- Cross member in the base frame of a wafer sorting housing. It ties the front and back base rails together and carries the floor.
- Datum: y back from the housing's front wall, z up from the room's floor.
- The base rails are 60 × 60 × 4 mm steel tube, z 110 to 170. Their facing sides lie at y = 86 and y = 820.
- One design serves five places along the housing. At the leftmost, the front base rail starts beside the corner post and backs only the right-hand 24 mm of the member's front end; the post's back is at y = 62. Two corner foot plates lap the underside there, one as far as y = 127, the other from y = 755.
- On top, at z = 170, lie a 2 mm floor sheet and, at four places, a 12 mm steel bed from y = 310 to 650. A robot of about 42 kg runs on the bed.
- At two places a 100 × 100 mm foot plate meets the underside at z = 110, centred on y = 480. Its foot pushes up with about 2.1 kN on average.
- Cleanroom, wiped with diluted isopropanol.
- 100 a year.

The member has to fill a 734 mm gap and be level with its neighbours above and below. A 60 mm square tube does both, so bed, sheet and foot plates lie flat without packing.

It is S235 tube, 60 × 60 × 4 mm like the base rails, sawn square to 734 mm. It is welded between them and powder coated with the whole frame. Bed, floor and foot plates are welded on too, so it needs no holes and one length fits all five places.

The leftmost place needs more than a plain tube. There 36 mm of the front end's 60 mm miss the base rail, 24 mm behind the corner post, and wash water and dirt would get into the bare tube. So a 4 mm S235 plate, 51 mm square with 3 mm cut off each corner to clear the bore's rounded corners, is set into the front end, welded all round and ground flush before the member goes into the frame. All five members have the plate, so that one design still serves; at the other four places the base rail covers that end anyway. At the leftmost place the plated end must face the front.

The foot is the heaviest load. It stands 394 mm from one end and 340 mm from the other, so the moment is 2,100 × 394 × 340 / 734 = 383 N m. With a section modulus of about 15,000 mm³, that is 26 N/mm², far below the yield of 235.

The robot needs stiffness. Its 410 N at mid-span, where no foot stands, bends the tube by FL³/48EI, about 0.04 mm even if the ends were free to tilt.

The model, in OpenSCAD:

```openscad
// Front floor rail, drawn upright about its own axis: z = 0 is its front end, which lies at y = 86 in the housing, and z runs back.

$fn = 96;

TUBE = 60;  // frame tube
TUBE_WALL = 4;
TUBE_R = 6;
END_PLATE = 4;  // shuts the front end, which stands partly open at the leftmost place
FRONT_D = 880;
SET_BACK = 56;
FRONT_FLOOR_Y = [SET_BACK + TUBE / 2, FRONT_D - TUBE];

eps = 0.01;

function size(stretch) = stretch[1] - stretch[0];

module rounded_square(side, r) {
    offset(r = r)
        square(side - 2 * r, center = true);
}

module square_tube(length, side = TUBE, wall = TUBE_WALL, r = TUBE_R) {
    difference() {
        linear_extrude(height = length)
            rounded_square(side, r);
        translate([0, 0, -eps])
            linear_extrude(height = length + 2 * eps)
                rounded_square(side - 2 * wall, r - wall);
    }
}

// Drawn with its weld, which fills the gap round it, and rooted in the tube's wall to make one solid.
module end_plate() {
    linear_extrude(height = END_PLATE)
        rounded_square(TUBE - TUBE_WALL, TUBE_R - TUBE_WALL / 2);
}

union() {
    square_tube(size(FRONT_FLOOR_Y));
    end_plate();
}
```
